- Sits on a ball screw between its bearing pair and the locknut that clamps them, and turns with the screw at up to 3,000 rpm.
- All positions are rearward from the inner ring's rear face.
- Screw journal: 8 mm. Its M8x1 thread starts at 8 mm.
- A fixed ring with a 12.5 mm bore surrounds the journal from 3 to 9 mm. The gap to it has to hold back the bearing grease.
- Locknut: 14 mm square, 6.5 mm thick. A spanner must reach it from the side, behind the fixed ring.
- A belt pulley begins at 18.5 mm and must not touch the locknut.
- Load: the locknut's clamping force, plus 350 N when the cylinder pulls.
- The bearings must not be tilted.
- One per cylinder, 1,000 a year.

Without this part the locknut would have to sit inside the fixed ring, where its 14 mm square does not fit the 12.5 mm bore. A plain sleeve 10 mm long brings it out. The nut then starts 1 mm behind the ring and ends 2 mm before the pulley. The sleeve also covers the first 2 mm of the thread, so the nut can tighten fully.

The outside is 12 mm. This leaves 0.25 mm all round in the fixed ring, close enough to hold grease and free of rubbing.

With an 8 mm bore the wall is 2 mm. A 350 N pull adds 350 / 63 = 5.6 N/mm² to the clamping stress, so free-cutting steel is strong enough.

It is turned, reamed and parted off, then both end faces are ground parallel. A wedge-shaped sleeve would tilt the inner rings and bend the screw as the nut is tightened.

The part in CadQuery (millimetres):

```python
"""Bearing spacer. Brings the locknut out of the housing, where a spanner reaches it."""

import cadquery as cq

FIXED_BEARING = (8, 22, 7)
SPACER_D = 12
SPACER_L = 10

d = SPACER_D
bore = FIXED_BEARING[0]
length = SPACER_L

result = cq.Workplane("XY").circle(d / 2).circle(bore / 2).extrude(length)
```
